Forty a year, two per robot: the centre piece of a humanoid's ankle joint. It lets the foot pitch from 20° down to 45° up and roll 20° each way.

Take the point where both axes cross as datum. The shin ends in a fork with a 12 mm gap in x and holds a 6 mm steel pin through it along x. The fork reaches 10 mm to the front and back of the datum, and the gap's roof is 22 mm above it, with 5.2 mm radii in its corners. The foot's block has jaws 48 mm apart in y. From each jaw a fixed 6 mm steel pin points inward along y and ends 13 mm from the datum. Your part turns on all three pins.

Body weight and the ankle's two push rods together press on it with 2.7 kN in steady use and 6.7 kN at peak. The joint is greased and works indoors.

Steel pins turn in this block under high pressure, and there is little room for separate bushes. The whole cross is therefore hard-drawn phosphor bronze and acts as its own bearing.

It is a bar of 11.9 × 47.9 × 12 mm, which leaves 0.1 mm of total play in each fork. The x pin bears along 11.9 mm: 2,700/(11.9×6) = 38 MPa in steady use and 94 MPa at peak. That peak is for short steps only, and wear there is to be tested. The two y pins share about 22 mm, so they see roughly half.

The bar also bends over the x pin. At peak each y pin presses with 3,350 N about 18.5 mm from the datum, which makes 62 N m. The section through the x hole has a modulus of 11.9×(12³−6.05³)/(6×12) = 249 mm³, so it sees 249 MPa. Cast or soft phosphor bronze yields below that. The bar is therefore hard-drawn, with a yield strength of at least 350 MPa, 1.4 times that stress.

The x hole goes right through. The end holes are blind and 12 mm deep, so they take the pins without breaking into the cross hole. All are 0.05 mm over size for grease. About 3 mm of bronze remains round each hole. Milling from bar needs only plain faces, three bores and the chamfers below.

With sharp edges the cross misses the full 45° up: at 41 to 43° the upper ones strike the rounded corners of the shin's gap. All four long edges therefore have a 1.5 mm chamfer over the last 10 mm at each end, so the cross fits either way up. At 45° its full width then reaches 10 + 4.5×√2 = 16.4 mm above the datum at the fork's front, and the gap's corners begin at 22 − 5.2 = 16.8 mm. That leaves the section at the x hole whole.

CAD program (FreeCAD, mm):

```python
"""Ankle cross."""

import FreeCAD as App
import Part
from FreeCAD import Vector

X, Y = Vector(1, 0, 0), Vector(0, 1, 0)
ANKLE_CROSS = (12, 48, 6)  # square, length, pins
EDGE_CHAMFER, EDGE_LENGTH = 1.5, 10  # on the long edges, from each end: clears the rounded corners of the shin's gap


def box(x, y, z):
    """A box centred on the origin."""
    return Part.makeBox(x, y, z, Vector(-x / 2, -y / 2, -z / 2))


def hole(mouth, along, d, depth, through=True):
    """A drilled or reamed hole."""
    tool = Part.makeCylinder(d / 2, depth, mouth, along)
    if through:
        return tool
    return tool.fuse(Part.makeCone(d / 2, 0, 0.18 * d, mouth + along * depth, along))


def make_cross(square, long, pin):
    """The bronze cross of a universal joint: one pin through it, one in each end. Of hard-drawn bar, as it bends over the through pin."""
    cross = box(square - 0.1, long - 0.1, square)
    cross = cross.makeChamfer(EDGE_CHAMFER, [e for e in cross.Edges if e.BoundBox.YLength > long / 2])
    middle = box(square - 0.1, long - 0.1 - 2 * EDGE_LENGTH, square)  # the middle keeps its full section
    cross = cross.fuse(middle).removeSplitter()
    cross = cross.cut(hole(Vector(square / 2, 0, 0), X * -1, pin + 0.05, square))
    for s in (-1, 1):
        cross = cross.cut(hole(Vector(0, s * long / 2, 0), Y * -s, pin + 0.05, long / 4, through=False))
    return cross


result = make_cross(*ANKLE_CROSS)
Part.show(result)
```
